We need the pinion of the servo's second gear. A wheel with a 1.7 mm thick web is fixed to its lower end and drives it; the hole in that web can be shaped to suit. It turns a 50-tooth wheel, module 0.3, shift −0.4, whose axis is 9.15 mm away and whose teeth run from 2.35 to 4.55 mm above the pinion's lower shoulder.

The gear turns in two fixed bushes of 2.03 mm bore, each 2.2 mm deep, which close by up to 0.01 mm when pressed in. Their thrust faces lie 0.1 mm below and 4.8 mm above that same shoulder. The ratio to the driven wheel is 50:11.

At stall it carries 0.18 N m, in both directions; it turns at about 2,550 rpm at full speed. It is greased and sealed in. Play shows at the steering, so the gear must not tilt. 3,000 a year.

With 0.18 N m on a 1.65 mm pitch radius, the teeth carry 109 N. That rules out a pinion bored for a 2 mm pin: the root diameter is 2.79 mm, and the rim would be under 0.4 mm thick. So the pinion is solid, with a journal at each end.

It is turned from 16MnCr5, hobbed through, case-hardened, and then both 2 mm journals are ground in line. They are 2.1 mm long and nearly fill the bushes, which keeps the gear upright. The body is 4.75 mm long, which leaves 0.15 mm of end float.

Eleven teeth need a shift of about 0.36 to escape undercutting; 0.4 matches the mating wheel. The tips are turned down a little so that they are not left sharp. Over the lowest 1.7 mm the teeth are turned to 3.7 mm, so the wheel is keyed by the teeth themselves and stops against the step.

CAD program (FreeCAD, mm):

```python
"""Second pinion. Its journals run in a bush at each end; the lower shoulder lies at z = 0."""

import math
import FreeCAD as App
import Part
from FreeCAD import Vector

edge_break = 0.15

module = 0.3
teeth = 11
shift = 0.4
pressure_angle = 20
backlash = 0.01
topping = 0.1  # modules turned off the tips, which leaves them 0.46 module wide
pitch_d = module * teeth
tip_d = module * (teeth + 2 + 2 * (shift - topping))
root_d = module * (teeth - 2.5 + 2 * shift)

play = 0.05
journal_d, journal_l = 2, 2.1  # the second pinion's own journals, ground to run free in the pressed bushes
bush_flange_t = 0.3
bush_sunk = 0.2
second_stub_d = 3.7
bell_top_t = 1.7
tooth_chamfer = 0.1
ceiling_z = 34.9
motor_boss_z = 29.6
gear_top_z = ceiling_z - bush_flange_t - play
second_pinion_z = motor_boss_z + bush_flange_t + 2 * play
second_pinion_l = gear_top_z + bush_sunk - second_pinion_z
ORIGIN = Vector(0, 0, 0)
ALONG = Vector(0, 0, 1)


def polar(r, angle):
    return Vector(r * math.cos(angle), r * math.sin(angle), 0)


def flank(low_d, high_d):
    """Radius and half angle along one involute flank, from low_d up to high_d."""
    angle = math.radians(pressure_angle)
    base_r = pitch_d / 2 * math.cos(angle)
    thickness = module * (math.pi / 2 + 2 * shift * math.tan(angle)) - backlash
    first, last = (math.sqrt(max((d / 2 / base_r) ** 2 - 1, 0)) for d in (low_d, high_d))
    rolls = [first + (last - first) * k / 4 for k in range(5)]
    return [(base_r * math.hypot(1, t), thickness / pitch_d + math.tan(angle) - angle - t + math.atan2(t, 1))
            for t in rolls]


def toothed():
    """The gear's outline with round roots and a tooth on +X."""
    foot_d = root_d + module
    points, pitch = flank(foot_d, tip_d), 2 * math.pi / teeth
    foot = points[0][1]
    rising = [polar(r, -half) for r, half in points]
    falling = [polar(r, half) for r, half in reversed(points)]
    tooth = [
        Part.LineSegment(polar(foot_d / 2, -foot), rising[0]),
        Part.Arc(*rising[:3]),
        Part.Arc(*rising[2:]),
        Part.Arc(rising[-1], polar(tip_d / 2, 0), falling[0]),
        Part.Arc(*falling[:3]),
        Part.Arc(*falling[2:]),
        Part.LineSegment(falling[-1], polar(foot_d / 2, foot)),
        Part.Arc(polar(foot_d / 2, foot), polar(root_d / 2, pitch / 2), polar(foot_d / 2, pitch - foot)),
    ]
    rim = [curve.toShape().rotated(ORIGIN, ALONG, math.degrees(k * pitch)) for k in range(teeth) for curve in tooth]
    return Part.Face(Part.Wire(rim))


def turned(*corners):
    """Half section of a round piece, from (diameter, height) corners."""
    points = [Vector(d / 2, 0, z) for d, z in corners]
    return Part.Face(Part.makePolygon(points + points[:1]))


length = second_pinion_l
stub_d = second_stub_d
stub_l = bell_top_t

part = toothed().extrude(ALONG * length)
part = part.cut(turned((stub_d - 2 * tooth_chamfer, 0), (2 * tip_d, 0), (2 * tip_d, stub_l), (stub_d, stub_l),
                       (stub_d, tooth_chamfer)).revolve(ORIGIN, ALONG, 360))

journals = Part.makeCylinder(journal_d / 2, length + 2 * journal_l, Vector(0, 0, -journal_l))
journals = journals.makeChamfer(edge_break, [e for e in journals.Edges if isinstance(e.Curve, Part.Circle)])

result = part.fuse(journals).removeSplitter()
Part.show(result)
```
